A wafer robot hangs through a hole in a tool's deck. This part carries it there and lets its lifting, turning column through. Heights are from the deck's top face.
- Deck: 245 mm hole, three M6 threads on Ø259.1, 120° apart. The robot must be levelled in place.
- Head plate of the body, against the same level from below: bore Ø120, six M5 screws on Ø150, reaching 8 mm up.
- Column: Ø90.
- A loose sealing ring, Ø100 outside, Ø90.2 inside, 4 mm thick, must float sideways by 1 mm. A retainer with four M3 screws on Ø111 closes its space at 2 mm below the datum.
- The arm sweeps over at 18 mm, or at 14 when the lift overruns. Outside Ø285 a pan under its elbow hangs 4.5 mm lower.
- Load: 30 kg hanging, 790 N up or down from a jammed hand, up to 564 mm from the column's axis, 49 N m of turning torque.
- Clean-room air above. 150 a year.

The part is a ring with a pilot, so I turn it from 6061-T6 plate. The outside is Ø277, which covers the deck's screws and lies 16 mm wide on the deck. At 13 mm thick it stays under the arm, and its rim stays 4 mm inside the elbow's pan. M6 heads sink 6.5 mm and leave 6.5 mm beneath them.

Weight and jam together make 1,090 N. Once levelled, the ring rests on its three set screws, 55 mm outside the M5 circle. The jam acts up to 564 mm off the axis, so the set screw nearest to it takes 1,090 / 3 + 2 × 790 × 564 / (3 × 129.6) = 2,660 N, while the mounting screws opposite hold the ring down. If a strip 60 mm wide carries that, it sees 2,660 N × 55 mm / (60 × 13² / 6) = 87 MPa, about a third of this alloy's yield strength of 276 MPa.

A Ø119.9 pilot, 2 mm high, centres the flange in the head plate. Inside it a Ø102 recess, 4.2 mm deep to the retainer, gives the sealing ring 1 mm of float each way and 0.2 mm of height. The bore is Ø91.5, 0.75 mm clear of the column all round.

The M5 threads are blind, 9.3 mm deep, so they leave no holes in the clean top. Three threaded M6 holes, 5° beside the mounting screws, take set screws for levelling.

CAD program (build123d, mm):

```python
"""Top flange."""

import math
from functools import cache
from build123d import *

FLANGE_D, FLANGE_T = 277, 13
MOUNT_PCD, MOUNT_START, LEVEL_TURN = 259.1, 90, 5  # three M6 to the tool's deck, a levelling screw beside each
FLANGE_PCD, FLANGE_PILOT = 150, 120
SEAL_D = 100
SEAL_T = 4
PILOT_H = 2
RETAINER_PCD = 111
COLUMN_D = 90
PITCH = {2: 0.4, 3: 0.5, 4: 0.7, 5: 0.8, 6: 1}
CLEAR = {2: 2.4, 3: 3.4, 4: 4.5, 5: 5.5, 6: 6.6}
SPOT = {3: 6.5, 4: 8, 5: 10, 6: 11}


def polar(r, turn):
    return r * math.cos(math.radians(turn)), r * math.sin(math.radians(turn))


def bolt_circle(d, count, start=0):
    return [polar(d / 2, start + 360 * k / count) for k in range(count)]


def on_top(points, z):
    return [Pos(x, y, z) for x, y in points]


def on_bottom(points, z):
    return [Pos(x, y, z) * Rot(180, 0, 0) for x, y in points]


def half_section(corners, datum=0):
    """Half of a turned piece, from corners (diameter, height) or (diameter, height, chamfer)."""
    plain = [Vector(c[0] / 2, 0, c[1] - datum) for c in corners]
    points = []
    for k, (corner, here) in enumerate(zip(corners, plain)):
        beside = (plain[k - 1], plain[(k + 1) % len(plain)])
        points += [here + (other - here).normalized() * corner[2] for other in beside] if len(corner) > 2 else [here]
    return Face(Wire.make_polygon(points))


@cache
def hole_shape(*corners):
    return Solid.revolve(half_section([(0, corners[0][1]), *corners, *([(0, corners[-1][1])] if corners[-1][0] else [])]), 360, Axis.Z)


def sink(*corners):
    add(hole_shape(*corners), mode=Mode.SUBTRACT)


def drill_point(d, depth):
    return (d, -depth), (0, -depth - d / 2 * math.tan(math.radians(20)))


def through(d, depth):
    sink((d, 0), (d, -depth))


def tapped(m, depth, drill=None):
    core = m - PITCH[m]
    sink((m, 0), (m, -depth), (core, -depth), *drill_point(core, drill or depth + 2 * PITCH[m]))


def counterbored(m, seat, depth):
    sink((SPOT[m], 0), (SPOT[m], -seat), (CLEAR[m], -seat), (CLEAR[m], -depth))


groove = SEAL_T + 0.2 - PILOT_H
with BuildPart() as part:
    revolve(half_section([(COLUMN_D + 1.5, FLANGE_T, 0.5), (FLANGE_D, FLANGE_T, 0.8), (FLANGE_D, 0, 0.5), (FLANGE_PILOT - 0.1, 0), (FLANGE_PILOT - 0.1, -PILOT_H, 0.4),
                          (SEAL_D + 2, -PILOT_H, 0.3), (SEAL_D + 2, groove), (COLUMN_D + 1.5, groove, 0.3)]), Axis.Z)
    with Locations(on_top(bolt_circle(MOUNT_PCD, 3, MOUNT_START), FLANGE_T)):
        counterbored(6, 6.5, FLANGE_T)
    with Locations(on_top(bolt_circle(MOUNT_PCD, 3, MOUNT_START + LEVEL_TURN), FLANGE_T)):
        through(6, FLANGE_T)
    with Locations(on_bottom(bolt_circle(FLANGE_PCD, 6, 30), 0)):
        tapped(5, 9.3)
    with Locations(on_bottom(bolt_circle(RETAINER_PCD, 4), -PILOT_H)):
        tapped(3, 6.5)

result = part.part
```
